- Holds a round encoder board over a code disc on a motor shaft.
- Datum: the aluminium housing's rear face at z = 0, and the shaft axis.
- Housing: a turned collar, 44 mm inside and 2 mm high, surrounds the seat. Three M2.5 threads lie on radius 17.5 at 70, 180 and 290°. On the same radius, at 30, 130 and 230°, stand the heads of the brake screws, 5.5 mm across and 3 mm high.
- Board: 41.4 mm across and 1.2 mm thick, with holes over those threads. At 0° it is cut off straight, 15 mm from the axis, to clear the cable and its clamp. Its underside must stand at z = 4.9. It is shifted by up to 0.1 mm to set the sensor, before the same screws clamp it.
- Code disc: 26 mm across, turning below z = 2.5.
- A 6.4 mm cable enters at 0°, with its axis at z = 9. Its clamp hangs down to z = 4.4, and below z = 6 it stays inside radius 20.6.
- About 100 °C, dry; no load but the screws' clamping.
- 20,000 a year.

Three posts set the board's height, and a thin ring joins them into one piece that drops into the collar. Glass-filled PBT keeps its size at 100 °C, insulates the board from the housing, and is moulded in a plain two-part tool, parted at the foot.

The ring is 43.65 mm outside and about 1 mm thick. It rises 1 mm past the board's underside and surrounds the board with 0.15 mm of room, which allows the sensor to be set.

The posts are 5.6 mm across and 4.9 mm high. They pass the code disc by 1.7 mm, and a rib joins each to the ring. Screws run through 2.7 mm holes into the housing's threads, so clamping only compresses the plastic.

At 0° the ring is cut down to 3.6 mm over a width of 12 mm. Without this cut the cable, whose underside is at z = 5.8, would rub on it. Sides and holes have 0.7° of draft, except the two ends of this cut, which are upright but only 2.3 mm high.

CAD program (CadQuery, mm):

```python
"""Encoder base."""

import math
import cadquery as cq

POST_R = 17.5  # brake screws and encoder screws
ENCODER_POSTS = (70, 180, 290)
BASE_REGISTER_D = 44
BASE_H, BASE_RIM, BASE_POST_D, BASE_PLAY = 4.9, 1, 5.6, 0.35
BASE_NOTCH_W, BASE_NOTCH_AT = 12, 3.6  # lets the lead in
BOARD_D = 41.4
BOARD_PLAY = 0.3
BOARD_HOLE = 2.7


def slope(degrees):
    return math.tan(math.radians(degrees))


def cored_hole(d, length):
    """The room of a core pin, d across at z = 0 and widening upward."""
    return cq.Workplane(obj=cq.Solid.makeCone(d / 2, d / 2 + length * slope(0.7), length))


outside, top, lean = (BASE_REGISTER_D - BASE_PLAY) / 2, BASE_H + BASE_RIM, slope(0.7)
rim = (BOARD_D + BOARD_PLAY) / 2

base = (
    cq.Workplane("XZ")
    .polyline([(rim - top * lean, 0), (outside, 0), (outside - top * lean, top), (rim, top)])
    .close()
    .revolve(360, (0, 0, 0), (0, 1, 0))
)
notch = (
    cq.Workplane("XY")
    .box(BASE_NOTCH_W, BASE_NOTCH_W, top, centered=(True, True, False))
    .translate((rim, 0, BASE_NOTCH_AT))
)
base = base.cut(notch)

post = (
    cq.Workplane("XY")
    .moveTo(POST_R, -BASE_POST_D / 2)
    .lineTo(rim + 0.3, -BASE_POST_D / 2)
    .lineTo(rim + 0.3, BASE_POST_D / 2)
    .lineTo(POST_R, BASE_POST_D / 2)
    .threePointArc((POST_R - BASE_POST_D / 2, 0), (POST_R, -BASE_POST_D / 2))
    .close()
    .extrude(BASE_H, taper=0.7)
    .cut(cored_hole(BOARD_HOLE, BASE_H).translate((POST_R, 0, 0)))
)
for angle in ENCODER_POSTS:
    base = base.union(post.rotate((0, 0, 0), (0, 0, 1), angle))

result = base
```
